- Closes the front of a handheld tool's case and keeps the battery in. Users remove it on site with a screwdriver.
- Datum: case underside z = 0, middle x = 0, console front y = 0 (mm).
- Case: its edge lies at y = 10.8 at the underside and 10.2 at z = 62, where the case is 102 wide, narrowing by 3.2° a side toward the underside. A notch in its floor is 86.8 wide and runs to y = 25.7, with R12.4 corners. Ledges at z = 2.5 carry M3 threads at x = ±25.5, y = 18.5.
- Console: its front wall stands above z = 62 from y = 0 to 2.5 and leans back by 2°, with free space behind.
- Battery: 300 g, front face at y = 5, x = ±28.5, z = 11.5 to 31.5. It must not slide forward off its contacts.
- The tool stands on feet that reach z = -5.
- 2,500 a year.

Removal on site asks for few screws, so only the lower edge has them. At the top, two hooks rise 2.7 mm behind the console's front wall with 0.1 to 0.2 mm of play. The cover goes in, then up, and the two screws hold it there.

It is moulded in PC-ABS with 2.5 mm walls, except at the flap's root. At the bottom a flap fills the notch with a 0.4 mm gap all round and bears against the ledges from below. Its 3.4 mm screw holes sit in seats 1 mm deep, open toward the edge, which a slide in the mould forms from below. The flap's root has a 1.25 mm radius, as the screws load it there.

On a full floor, flap and floor together would be 4 mm thick from the front wall to y = 10.1, which would leave sink marks and slow the moulding. So the floor has a recess from below up to z = 0, 82 mm wide and from y = 2.5 to its rear edge, and only the flap's 2.5 mm remain there; the same slide forms it. At each side, 2 mm of overlap joins the flap to the floor. The corner at the flap's root stays about 3.5 mm thick, so the first mouldings must be checked for sink marks there.

Three ribs on the inside reach to y = 5 and touch the battery over its full 20 mm height, so it cannot leave its contacts.

The model, in FreeCAD:

```python
"""End cover."""

import FreeCAD as App
import Part
from FreeCAD import Vector
from math import atan2, cos, degrees, radians, tan

WALL = 2.5
SEAM = 0.4
RIM = 62
TUB_HALF = 51.2
SIDE_DRAFT = 3.2
TUB_EDGE = 5
FRONT = 10.5
FLAP_WIDTH, FLAP_END, FLAP_CORNER = 86, 25.3, 12
DOOR_PROUD = 1.5
DOOR_SCREWS = [(x, 18.5) for x in (-25.5, 25.5)]
SCREW_RECESS = 1
DOOR_HOOKS, DOOR_HOOK, DOOR_PARTING = (-30, 30), 2.7, FRONT - SEAM - 1
BATTERY, BATTERY_FRONT, BATTERY_Z = (57, 134, 20), 5, 11.5


def mirrored(half):
    """A closed, symmetric polygon from the corners of its right half."""
    points = half + [(-x, y) for x, y in reversed(half)]
    return Part.Face(Part.makePolygon([Vector(x, y, 0) for x, y in points + points[:1]]))


def edges_at(shape, y, z=None):
    """The edges whose centres lie at y and, if given, at z."""
    return [
        edge for edge in shape.Edges
        if abs(edge.CenterOfMass.y - y) < 1e-6
        and (z is None or abs(edge.CenterOfMass.z - z) < 1e-6)
    ]


def side(z):
    return TUB_HALF - (RIM - z) * tan(radians(SIDE_DRAFT))


def flap():
    """The end cover's flap on the underside."""
    height = WALL + 1
    outline = mirrored([(FLAP_WIDTH / 2 + 0.3, 1.5), (FLAP_WIDTH / 2, FLAP_END)])
    body = outline.extrude(Vector(0, 0, height))
    body = body.makeFillet(FLAP_CORNER, edges_at(body, FLAP_END, height / 2))
    # The top falls gently toward the flap's end
    back = FLAP_END + 1
    profile = Part.makePolygon([
        Vector(-FLAP_WIDTH, y, z)
        for y, z in [
            (0, -1),
            (back, -1),
            (back, WALL + 0.01 * (FRONT + 2 - back)),
            (0, WALL + 0.01 * (FRONT + 2)),
            (0, -1),
        ]
    ])
    return body.common(Part.Face(profile).extrude(Vector(2 * FLAP_WIDTH, 0, 0)))


def screw_recesses(points):
    """Shallow U-shaped seats that open toward a cover's edge, with their screw holes."""
    seat = mirrored([(4.6, -4.6), (5.4, 9)]).extrude(Vector(0, 0, SCREW_RECESS))
    seat = seat.makeFillet(4.4, edges_at(seat, -4.6, SCREW_RECESS / 2))
    recess = seat.fuse(Part.makeCylinder(1.7, WALL))
    return [recess.translated(Vector(x, y, 0)) for x, y in points]


def rounded_outline(corners, radius, height):
    """A wire of corner arcs, given by centre and angles, and the lines between them."""
    arcs = [
        Part.makeCircle(radius, Vector(x, y, height), Vector(0, 0, 1), start, end)
        for x, y, start, end in corners
    ]
    edges = []
    for arc, following in zip(arcs, arcs[1:] + arcs[:1]):
        line = Part.makeLine(arc.valueAt(arc.LastParameter), following.valueAt(following.FirstParameter))
        edges += [arc, line]
    return Part.Wire(edges)


def door_form(inset):
    bottom, top = -DOOR_PROUD, RIM - SEAM
    x0, y0 = side(bottom) - inset, bottom + inset
    x1, y1 = side(top) - inset, top - inset
    radius = TUB_EDGE - inset
    depth = FRONT - SEAM - inset

    # The corners keep their centres along the draft, only their radius shrinks
    lean = atan2(x1 - x0, y1 - y0)
    low = x0 + radius * (tan(lean) - 1 / cos(lean))
    high = x1 - radius * (tan(lean) + 1 / cos(lean))
    angle = degrees(lean)
    corners = [
        (low, y0 + radius, -90, -angle),
        (high, y1 - radius, -angle, 90),
        (-high, y1 - radius, 90, 180 + angle),
        (-low, y0 + radius, 180 + angle, 270),
    ]
    form = Part.makeLoft([
        rounded_outline(corners, radius, 0),
        rounded_outline(corners, radius - depth * tan(radians(1.5)), depth),
    ], True, True)

    # Stand the form up, with its depth toward the front
    form.rotate(Vector(0, 0, 0), Vector(1, 0, 0), 90)
    form.translate(Vector(0, FRONT - SEAM, 0))
    return form.makeFillet(3.5 - inset, edges_at(form, inset))


def drafted_block(x, z, width, height, base, end):
    """A block along Y that narrows by 1 degree from base to end, with rounded long edges."""
    sections = []
    for y, draft in [(base, 0), (end, abs(end - base) * tan(radians(1)))]:
        dx, dz = width / 2 - draft, height / 2 - draft
        sections.append(Part.makePolygon([
            Vector(x - dx, y, z - dz),
            Vector(x + dx, y, z - dz),
            Vector(x + dx, y, z + dz),
            Vector(x - dx, y, z + dz),
            Vector(x - dx, y, z - dz),
        ]))
    block = Part.makeLoft(sections, True, True)
    return block.makeFillet(0.5, edges_at(block, (base + end) / 2))


cover = door_form(0)
cover = cover.makeFillet(1, edges_at(cover, FRONT - SEAM))
cover = cover.cut(door_form(WALL)).fuse(flap()).removeSplitter()

# Round the inner corner between the front wall and the flap
corner = min(cover.Edges, key=lambda edge: edge.CenterOfMass.distanceToPoint(Vector(0, WALL, WALL)))
cover = cover.makeFillet(WALL / 2, [corner])

# Ribs that keep the battery on its contacts
ribs = [
    drafted_block(x, BATTERY_Z + BATTERY[2] / 2, 1.5, BATTERY[2], WALL, BATTERY_FRONT)
    for x in (-20, 0, 20)
]

# Hooks behind the console's front wall
hooks = [
    drafted_block(x, RIM + DOOR_HOOK - 2.2, 2, 4.4, DOOR_PARTING, WALL + 0.2)
    for x in DOOR_HOOKS
]

# Recess in the floor, which leaves only the flap's own thickness; 2 mm at each side join the two
floor_recess = Part.makeBox(FLAP_WIDTH - 4, FRONT - WALL, 5, Vector(2 - FLAP_WIDTH / 2, WALL, -5))
floor_recess = floor_recess.makeFillet(0.5, edges_at(floor_recess, WALL, 0))

result = cover.multiFuse(ribs + hooks).cut(floor_recess)
for recess in screw_recesses(DOOR_SCREWS):
    result = result.cut(recess)
result = result.removeSplitter()
Part.show(result)
```
